Under the wearer's left boot lies the foot of an exoskeleton: it needs a place for the heel, a loop for a strap, and a body around the metal shank that carries the leg's load. Coordinates are backward and inboard from the ankle fork's centre, heights from the ground. A rubber sole 1.5 mm thick will be glued underneath, cut to the foot's outline. The shank fills heights 1.5 to 11.5 mm, with corners (10, -4), (10, 18), (-10, 18), (-11, 9.5), (-54, 12), (-86, 4.5), (-104, 22), (-126, 30), (-128, 24), (-112, 11), (-89, -12), (-54, 2.5), (-12, 3), (-10, -4), all rounded, by 2.5 to 40 mm. It goes in from below and is glued. The steel fork stands on it, 32.8 mm long and reaching 19 mm inboard. The heel presses with 900 N on about 50 mm diameter, in mud and frost; 150 a year.

The shank carries the leg, so this body only supports the boot and can be mostly air. I print it in PA12 as a ribbed shell, open below, which also lets the powder out; the glued sole closes it.

The top lies 12.5 mm above the ground, to lift the boot little. Two low domes rise from it, the larger one about 54 × 48 mm under the heel. Walls and top skin are 1.8 mm (1 mm over the shank), and ribs of 1.2 mm form cells 15 mm square. The heel's 900 N is 0.46 MPa, which bends the skin over one cell with about 10 MPa; PA12 breaks near 48.

The shank's pocket is open from below, with 0.2 mm of gap for glue and a rib of 1 mm round it. Above it an opening lets the fork through. Along the outer edge the outline widens into a slotted loop for the strap. The long slot is 9 mm wide, like the short one, because its rear end lies near the shank: a slot of 13 mm would leave only 0.4 mm of wall, too thin to print, and its rounded edge would break into the top 0.6 mm of the pocket, where mud would reach the glue. At 9 mm the wall is 2.4 mm, with 0.9 mm between the rounding and the pocket's top edge. The sole needs the same 9 mm slot. The top edge is rounded by 3 mm where the boot slides on.

The part in CadQuery (millimetres):

```python
"""Foot left."""

import math
import cadquery as cq

PLATE = 10
THIN = 2
BUCKLE_PLAY = 0.2
UPRIGHT_W = 28
FOOT_T = 12.5
FORK_PLAY = 0.4
FORK_TAIL = 19
SOLE_T, FOOT_SKIN, FOOT_WALL, FOOT_CELL, FOOT_RIB = 1.5, 1.8, 1.8, 15, 1.2  # the rubber is part of FOOT_T; above it the foot is a ribbed shell
SHANK = [(10, -4, 3), (10, 18, 4), (-10, 18, 4), (-11, 9.5, 3), (-54, 12, 20), (-86, 4.5, 14), (-104, 22, 20), (-126, 30, 2.5), (-128, 24, 2.5), (-112, 11, 40), (-89, -12, 22), (-54, 2.5, 40), (-12, 3, 3), (-10, -4, 3)]
FORK_W = UPRIGHT_W + 2 * (FORK_PLAY + THIN)


def outline(corners, z=0):
    """A closed wire at height z from corners (x, y, radius)."""
    points, ends = [cq.Vector(x, y, 0) for x, y, _ in corners], []
    for k, (_, _, radius) in enumerate(corners):
        here = points[k]
        back, on = (points[k - 1] - here).normalized(), (points[(k + 1) % len(points)] - here).normalized()
        half = back.getAngle(on) / 2
        cut = radius / math.tan(half)
        middle = here + (back + on).normalized() * (radius / math.sin(half) - radius)
        ends.append((here + back * cut, middle, here + on * cut))
    wire = cq.Workplane("XY", origin=(0, 0, z)).moveTo(ends[-1][2].x, ends[-1][2].y)
    for start, middle, end in ends:
        wire = wire.lineTo(start.x, start.y).threePointArc((middle.x, middle.y), (end.x, end.y))
    return wire.close()


def slots(width):
    """Cutters for the strap's slots."""
    plan = cq.Workplane("XY")
    for (ax, ay), (bx, by) in (
        ((-143, 14), (-106, -5)),  # one of 13 would break into the shank's pocket
        ((-73, -13), (-58, -7)),
    ):
        length, angle = math.hypot(bx - ax, by - ay), math.degrees(math.atan2(by - ay, bx - ax))
        plan = plan.moveTo((ax + bx) / 2, (ay + by) / 2).slot2D(length + width, width, angle)
    return plan.extrude(2 * FOOT_T)


def dome(at, length, width, height, turn):
    """A low swelling on the foot's top."""
    rims = []
    for a in (0, 25, 50, 78):
        c, s = math.cos(math.radians(a)), math.sin(math.radians(a))
        rim = cq.Wire.makeEllipse(length / 2 * c, width / 2 * c, cq.Vector(0, 0, 0), cq.Vector(0, 0, 1), cq.Vector(1, 0, 0))
        rims.append(rim.moved(cq.Location((*at, FOOT_T - 3 + height * s), (0, 0, turn))))
    return cq.Workplane(obj=cq.Solid.makeLoft(rims))


def flat_sole(z=0):
    return outline([(19, -11, 6), (20, 54, 26), (-19, 84, 26), (-58, 64, 22), (-54, 16, 14), (-84, 8, 7), (-100, 35, 14), (-143, 42, 22), (-170, 25, 14), (-150, -8, 40), (-82, -39, 40), (-27, -11, 30)], z)


def round_shank(gap, height):
    return outline(SHANK).offset2D(gap).extrude(height)


def foot_cells(domes):
    """The hollows between the foot's ribs; one rib runs round the shank."""
    pitch = FOOT_CELL + FOOT_RIB
    height = 2 * FOOT_T
    fork = (
        cq.Workplane("XY")
        .box(FORK_W + 4, FORK_TAIL + 22, height, centered=(True, False, False))
        .translate((0, -20, 0))
    )
    ribs_y = (
        cq.Workplane("XY")
        .pushPoints([(k * pitch + FOOT_RIB / 2, 20) for k in range(-11, 1)])
        .rect(FOOT_RIB, 140)
        .extrude(height)
    )
    ribs_x = (
        cq.Workplane("XY")
        .pushPoints([(-75, k * pitch - FOOT_RIB / 2) for k in range(-1, 6)])
        .rect(210, FOOT_RIB)
        .extrude(height)
    )
    cells = (
        flat_sole()
        .offset2D(-FOOT_WALL)
        .extrude(height)
        .cut(slots(9 + 2 * FOOT_WALL))
        .cut(fork)
        .cut(round_shank(FOOT_RIB, height))
        .cut(ribs_y)
        .cut(ribs_x)
        .solids()
        .filter(lambda cell: cell.Volume() > 0.15 * FOOT_CELL ** 2 * height)
    )
    roof = (
        cq.Workplane("XY", origin=(0, 0, FOOT_T))
        .box(400, 400, 3 * FOOT_T, centered=(True, True, False))
        .cut(domes)
        .translate((0, 0, -FOOT_SKIN))
    )
    return cq.Workplane(obj=cq.Compound.makeCompound(cells.vals())).cut(roof)


def make_foot():
    """Lies under the boot: a heel pad, and a slotted loop along the outer edge for the strap."""
    domes = dome((-20, 48), 58, 52, 8, 10).union(dome((-126, 26), 50, 18, 6, -4))
    fork = (
        cq.Workplane("XY")
        .box(FORK_W, FORK_TAIL + 20.5, 2 * FOOT_T - SOLE_T - PLATE, centered=(True, False, False))
        .edges("|Z")
        .fillet(3)
        .translate((0, -20, SOLE_T + PLATE))
    )
    return (
        flat_sole(SOLE_T)
        .extrude(FOOT_T - SOLE_T)
        .cut(slots(9))
        .faces(">Z")
        .edges()
        .fillet(3)
        .union(domes)
        .cut(foot_cells(domes))
        .cut(round_shank(BUCKLE_PLAY, SOLE_T + PLATE))
        .cut(fork)
    )


result = make_foot()
```
